- Side wall of a toy car's cab. Two are used, one on each side, 30 mm apart; 100,000 a year.
- Datum: the wall's centre; x to the tail, y up.
- Front face at x -25: pegs of 8.08 mm enter 4.8 mm deep at y -20 (sill) and y 20 (visor).
- Through the wall at (20, -10): a turning cross axle, 7.6 mm across.
- From the inner side, 8.05 mm pegs 4.8 mm long: motor unit at (20, -20) and (20, 0); switch at (-10, 20) and (10, 20), on one wall only.
- Roof rod: an 8.08 mm peg at (20, 20).
- 11 mm of room between the motor unit and the wheel's hub.
- A child's hand puts 45 N down at the roof peg; the axle carries it.
- In other models it is pegged at any 10 mm step, and its rear face plugs into 8 mm holes 40 mm apart.

Every joint falls on a 10 mm grid, so the wall becomes a 50 x 50 x 10 mm ring with a 30 mm window, moulded in ABS. It parts at half thickness and drafts 0.6° both ways. Both faces are therefore alike, and one mould serves left and right.

Eleven 8 mm holes go through three sides. The front side has five blind holes instead, 8.2 mm deep, because holes in both directions would cut into each other. A slide forms them.

The through holes reach size 2.4 mm below each face and widen slightly from 3.8 mm, where a peg's ring sits. Triangular pockets between the holes thin the plastic.

The roof peg stands above the axle, so its 45 N runs down the rear leg. Beside a hole about 19 mm² is left: 2.4 MPa.

Two hollow stubs on the rear face, 40 mm apart, plug into other pieces. Each grips by two narrow lands, so that its tube can give between them.

The part in CadQuery (millimetres):

```python
"""Cab frame."""

import math
import cadquery as cq

GRID = 10
HALF = GRID / 2
DRAFT = 0.6
HOLE = 8
SLOPE = math.tan(math.radians(DRAFT))
HOLE_CHAMFER, HOLE_LAND = 0.35, 2.4  # at this depth a hole has its size
RING_AT, RING_GROOVE = 3.8, 8.11  # from this depth it widens for the ring of a peg, unless a slide forms it
BLIND_HOLE = 8.2
PEG = HOLE + 0.08
PEG_BORE = 5.4
PEG_LEAD = 0.4
STUB_LENGTH = 5.3  # the plain pegs on the rear face
STUB_SIDE = (8.3, 0.25)  # diameter, off centre: two arcs relieve a stub, so that it grips by two lands and its tube gives between them
NOOK = (3.0, 2.0, 3.85)  # three-cornered core-outs between holes: base, apex and base from the row's middle
NOOK_DEEP, NOOK_SHALLOW = 3.9, 1.4
BLIND_EYE, BLIND_TUBE = (7.5, 1.9), 9.9  # across, deep: round core-outs in the sides of the cab's front, down to the tubes round its holes
CAB_CELLS = (5, 5)


def about(half):
    return -half, half


def turned(profile):
    """A profile of (radius, height) turned about the z axis."""
    return cq.Workplane("XZ").polyline(profile).close().revolve(360, (0, 0, 0), (0, 1, 0))


def placed(body, places):
    """A copy of the body at each point or location."""
    shape = body.val()
    return cq.Workplane("XY").pushPoints(places).eachpoint(lambda place: shape.moved(place))


def hole_mouth(grooved):
    """Radius and depth of a hole from its face down."""
    r, c = HOLE / 2, HOLE_CHAMFER
    return [(0, 0), (r + c, 0), (r + (HOLE_LAND - c) * SLOPE, c), (r, HOLE_LAND)] + ([(r, RING_AT - 0.3), (RING_GROOVE / 2, RING_AT)] if grooved else [])


def through_hole():
    mouth = hole_mouth(True)
    return turned([(r, HALF - depth) for r, depth in mouth] + [(r, depth - HALF) for r, depth in mouth[::-1]])


def blind_hole(deep=BLIND_HOLE):
    """Sunk into a face that looks along -x."""
    profile = [(r, -depth) for r, depth in hole_mouth(False)] + [(HOLE / 2, -HALF), (HOLE / 2 - (deep - HALF) * SLOPE, -deep), (0, -deep)]
    return turned(profile).rotate((0, 0, 0), (0, 1, 0), -90)


def stub_part(across):
    r = across / 2
    profile = [(0, -0.3), (r + (HOLE_LAND + 0.3) * SLOPE, -0.3), (r, HOLE_LAND), (r, STUB_LENGTH - PEG_LEAD), (r - PEG_LEAD, STUB_LENGTH), (0, STUB_LENGTH)]
    return turned(profile).rotate((0, 0, 0), (0, 1, 0), 90)


def stub():
    """A peg along x without a slit, still solid; its lands lie along z."""
    side, shift = STUB_SIDE
    relief = stub_part(side)
    return stub_part(PEG).intersect(relief.translate((0, shift, 0))).intersect(relief.translate((0, -shift, 0)))


def nooks(places, deep=NOOK_DEEP):
    """Two triangles at each place (x, y, angle) where two holes of a row meet, sunk from both sides."""
    base, near, far = NOOK
    cores = (
        cq.Workplane("XY")
        .workplane(offset=HALF)
        .polyline([(0, near), (base / 2, far), (-base / 2, far)])
        .close()
        .extrude(-deep, taper=DRAFT)
        .mirror("XZ", union=True)
        .mirror("XY", union=True)
    )
    return placed(cores, [cq.Location((x, y, 0), (0, 0, 1), angle) for x, y, angle in places])


def row(cells):
    return [(k - (cells - 1) / 2) * GRID for k in range(cells)]


def plain_frame(cells):
    """A frame without holes, drafted both ways from the mould's parting."""
    body = cq.Workplane("XY").rect(cells[0] * GRID, cells[1] * GRID).extrude(HALF, both=True, taper=DRAFT)
    widening = 2 * HALF * SLOPE
    for side in (1, -1):
        opening = (
            cq.Workplane("XY")
            .workplane(offset=side * HALF)
            .rect((cells[0] - 2) * GRID + widening, (cells[1] - 2) * GRID + widening)
            .extrude(-side * HALF, taper=DRAFT)
        )
        body = body.cut(opening)
    return body


edge = row(CAB_CELLS[0])[-1]
front = -CAB_CELLS[0] * HALF
rear = edge + HALF

# A hole in each cell but those of the front
holes = [(x, y) for x in row(CAB_CELLS[0])[1:] for y in row(CAB_CELLS[1]) if x == edge or abs(y) == edge]
frame = plain_frame(CAB_CELLS).cut(placed(through_hole(), holes))

frame = frame.cut(nooks([(x, y, 0) for x in row(4) for y in about(edge)] + [(edge, y, 90) for y in row(4)]))
frame = frame.cut(nooks([(-edge, y, 90) for y in row(4)], NOOK_SHALLOW))

for side in (1, -1):
    eyes = (
        cq.Workplane("XY")
        .workplane(offset=side * HALF)
        .pushPoints([(-edge, y) for y in row(3)])
        .circle(BLIND_EYE[0] / 2)
        .extrude(-side * BLIND_EYE[1], taper=DRAFT)
    )
    frame = frame.cut(eyes)

tubes = (
    cq.Workplane("YZ", origin=(-edge, 0, 0))
    .pushPoints([(y, 0) for y in row(3)])
    .circle(BLIND_TUBE / 2)
    .extrude(HOLE / 2, both=True)
)
frame = frame.union(tubes)
frame = frame.cut(placed(blind_hole(), [(front, y) for y in row(CAB_CELLS[1])]))

for y in about(edge):
    frame = frame.union(stub().translate((rear, y, 0)))
    bore = cq.Workplane("YZ", origin=(rear + STUB_LENGTH, y, 0)).circle(PEG_BORE / 2).extrude(-STUB_LENGTH, taper=DRAFT)
    frame = frame.cut(bore)

result = frame
```
